Please design a plain bearing for one corner of a sliding table on an aluminium tube. It takes the load both downward and in lift.

Datum: the recessed end face of the table, x outward, y from the table's centre, z from the machine face. The tube's wing has a flat top at z 33.5 from y −20 to −29, an upright lip at y −20 down to z 30, then an undercut at 45° to y −23, z 27, where the channel's floor turns back at a right angle. The table runs parallel to top and undercut at 1.52 mm distance, and stands 2.12 mm off the lip. Leave 0.02 mm for grease on top and undercut, and keep off the lip. An adjusting arm on the table pushes the table's hook sideways under the wing, and so sets this play at assembly.

An end cover closes x 0. In the table's ceiling is a notch at y −27: 3 wide, 4 long inward from x 0 with a round end, 2.2 high. Another bearing begins at x −60.

Loads: 139 N down, or 75 N lift. Up to 1 m/s, greased; full load and full speed don't go together. 6,000 a year.

The gap of 1.52 mm less the grease film gives a wall of 1.5 mm. Moulding can miss that by more than the film, and the adjusting arm takes up the difference. I mould it in acetal, which slides well on hard aluminium and needs no machining.

The section is one folded strip: a leaf on the wing's top as far as y −27, a web past the lip, and a hook under the 45° undercut. The web stands 0.62 mm clear of the lip, so only top and undercut carry.

It is 30 mm long. Each end has a lead-in, 2 mm long and 0.4 deep, so that it rides up on the grease and doesn't scrape it off. That leaves 26 mm of full contact: 139 N over 6.6 × 26 mm is 0.8 MPa. Lift presses harder: on the 45° undercut 75 N becomes 106 N, and over 3.4 × 26 mm that is 1.2 MPa.

A lug, 2.7 mm wide, 3.85 long and 2 high, drops into the table's notch and stops the bearing from creeping inward. The end cover holds it the other way.

The model, in FreeCAD:

```python
"""Bearing L."""

from math import sqrt
import FreeCAD as App
import Part
from FreeCAD import Vector

TUBE_H = 33.5
TUBE_R = 0.4
LIP_Y, LIP_Z, UNDERCUT = 20, 30, 3  # each wing is undercut at 45 degrees beneath its lip
TABLE_W = 72
SKIRT_Z = 23
LEG_PLAY = 0.7
BEARING_L, BEARING_T, BEARING_Y, BEARING_LEAD, BEARING_LEAD_L = 30, 1.5, 27, 0.4, 2
BEARING_PLAY = 0.02  # the grease film on the wings' tops and undercuts, as set by the adjusting arm
LIP_PLAY = 0.6  # the bearings stand clear of the wings' upright lips, so that only the undercuts wedge
LUG_W, LUG_L, LUG_H, LUG_PLAY = 3, 4, 2, 0.3  # holds the bearing in a notch of the table
CEILING_Z = TUBE_H + BEARING_PLAY + BEARING_T


def outline(points, x=0):
    """A closed outline across the x axis, from points in y and z."""
    corners = [Vector(x, y, z) for y, z in points]
    return Part.makePolygon(corners + corners[:1])


def round_wing(gap, short, more=0):
    """A line that keeps a gap from a wing's top and undercut, and more from its lip; it ends short of the channel's floor."""
    run, off, lip = UNDERCUT - short / sqrt(2), gap / sqrt(2), gap + more
    return [(LIP_Y - lip, TUBE_H + gap), (LIP_Y - lip, LIP_Z + lip - gap * sqrt(2)), (LIP_Y + run - off, LIP_Z - run - off)]


def bearing_line(depth, reach, short=LEG_PLAY):
    """A line through a bearing, at this depth behind its running face, from the edge of its top leaf to the tip of its hook."""
    gap = BEARING_PLAY + depth
    return [(reach, TUBE_H + gap), *round_wing(gap, short, LIP_PLAY)]


def bearing(reach):
    """Runs on the top and the undercut of a wing, with a lead-in at each end; x runs outward from the table's recessed end face, so the bearing lies at negative x."""
    profile = outline(bearing_line(0, reach) + bearing_line(BEARING_T, reach)[::-1])
    part = Part.Face(profile).extrude(Vector(-BEARING_L, 0, 0))
    back = [e for e in part.Edges if abs(e.BoundBox.XLength - BEARING_L) < 0.01 and e.CenterOfMass.y < LIP_Y - BEARING_T]
    part = part.makeFillet(TUBE_R + 0.2, back)
    for end, way in ((0, -1), (-BEARING_L, 1)):
        sections = []
        for x, depth in ((end, BEARING_LEAD), (end + 2 * way * BEARING_LEAD_L, -BEARING_LEAD)):
            sections.append(outline([*bearing_line(depth, TABLE_W / 2, -1), (TABLE_W / 2, SKIRT_Z)], x))
        part = part.cut(Part.makeLoft(sections, True, True))
    return part


def make_bearing_r():
    """The bearing of the other hand, at positive y, with its lug; it is mirrored below."""
    z = CEILING_Z - 1
    r = (LUG_W - LUG_PLAY) / 2
    tip = -(LUG_L - LUG_PLAY / 2)
    a = Vector(0, BEARING_Y - r, z)
    b = Vector(tip + r, BEARING_Y - r, z)
    c = Vector(tip + r, BEARING_Y + r, z)
    d = Vector(0, BEARING_Y + r, z)
    slot = Part.Wire([
        Part.LineSegment(a, b).toShape(),
        Part.Arc(b, Vector(tip, BEARING_Y, z), c).toShape(),
        Part.LineSegment(c, d).toShape(),
        Part.LineSegment(d, a).toShape(),
    ])
    lug = Part.Face(slot).extrude(Vector(0, 0, LUG_H + 1))
    return bearing(BEARING_Y).fuse(lug).removeSplitter()


result = make_bearing_r().mirror(Vector(0, 0, 0), Vector(0, 1, 0))
Part.show(result)
```
